- This piece closes the front end of a chiller's left side panel and holds that end to the air baffle inside.
- Datum: the cabinet's left wall face, its front, and the bench.
- Side panel: its front edge lies 11.2 mm back. Its section reaches 40 mm out from the wall face, from 7.9 to 508 mm up, with 8 mm outer corner radii. The two become one unit.
- Cabinet wall: runs from the front to 27 mm back. The unit comes in from the left, so the hold must pass behind this wall's edge.
- Baffle: front face 29.8 mm back, with an M4 thread 30 mm inward of the wall face, 372 mm up.
- The screwdriver comes from the front, through an opening that starts 19.8 mm inward.
- The side panel's foot and rear edge carry lifting loads. This piece only steadies the front.
- Visible, indoors; 1,500 a year.

The strip has to cover an end and also reach a thread hidden behind the cabinet wall. A cranked lug, bent from the same sheet, does the second job without another bracket.

The lug runs back beside the wall, turns behind its edge and lies flat on the baffle. Its front face is 29.8 - 1.2 = 28.6 mm back, which leaves 1.6 mm behind the wall, so the panel can slide in from the left. A 5 mm hole takes the M4 screw from the front.

The lug is 20 mm high. A relief 1.5 mm wide on each side lets it fold without tearing the strip.

The strip is 1.21 mm DC01 steel, laser cut and bent, as it is welded to the steel side panel and powder coated with it. Its outer corners have the panel's 8 mm radius, so the edges meet flush.

The part in FreeCAD (millimetres):

```python
"""Front strip.

x = 0 is the cabinet's right side, so its left wall face is x = -215.
y runs back from the cabinet's front, z up from the bench.
"""

import FreeCAD as App
import Part
from FreeCAD import Vector

SHEET, PLATE = 1.21, 1.9
WIDTH = 215
DEPTH = 384
TOP = 508
FOOT_H = 6
BOTTOM = FOOT_H + PLATE
SIDE_X, SIDE_R, SETBACK = -255, 8, 10
RETURN = 27
M4_HOLE = 5
DECK_Y = (31, DEPTH)
BAFFLE_Y = DECK_Y[0] - SHEET
SCREW = Vector(-185, BAFFLE_Y - SHEET, 372)


def block(xs, ys, zs):
    return Part.makeBox(xs[1] - xs[0], ys[1] - ys[0], zs[1] - zs[0], Vector(xs[0], ys[0], zs[0]))


tip, lug = SCREW.x + 7, SCREW.z

strip = block((SIDE_X, -WIDTH), (SETBACK, SETBACK + SHEET), (BOTTOM, TOP))
corners = [e for e in strip.Edges
           if abs(e.CenterOfMass.x - SIDE_X) < 0.01 and abs(e.Length - SHEET) < 0.01]
strip = strip.makeFillet(SIDE_R, corners)
strip = strip.cut(block((-WIDTH - 3.5, -WIDTH), (0, RETURN), (lug - 11.5, lug + 11.5)))  # bend reliefs

# Cranked lug
outline = [
    (-WIDTH - 10, SETBACK),
    (-WIDTH, SETBACK),
    (-WIDTH, BAFFLE_Y - SHEET),
    (tip, BAFFLE_Y - SHEET),
    (tip, BAFFLE_Y),
    (-WIDTH - SHEET, BAFFLE_Y),
    (-WIDTH - SHEET, SETBACK + SHEET),
    (-WIDTH - 10, SETBACK + SHEET),
]
points = [Vector(x, y, lug - 10) for x, y in outline]
crank = Part.Face(Part.makePolygon(points + points[:1])).extrude(Vector(0, 0, 20))
for radius, bends in ((2 * SHEET, (outline[1], outline[5])), (SHEET, (outline[2], outline[6]))):
    edges = [e for e in crank.Edges
             if any(e.CenterOfMass.distanceToPoint(Vector(x, y, lug)) < 0.01 for x, y in bends)]
    crank = crank.makeFillet(radius, edges)

hole = Part.makeCylinder(M4_HOLE / 2, 9, SCREW + Vector(0, 6, 0), Vector(0, -1, 0))

result = strip.fuse(crank).cut(hole).removeSplitter()
Part.show(result)
```
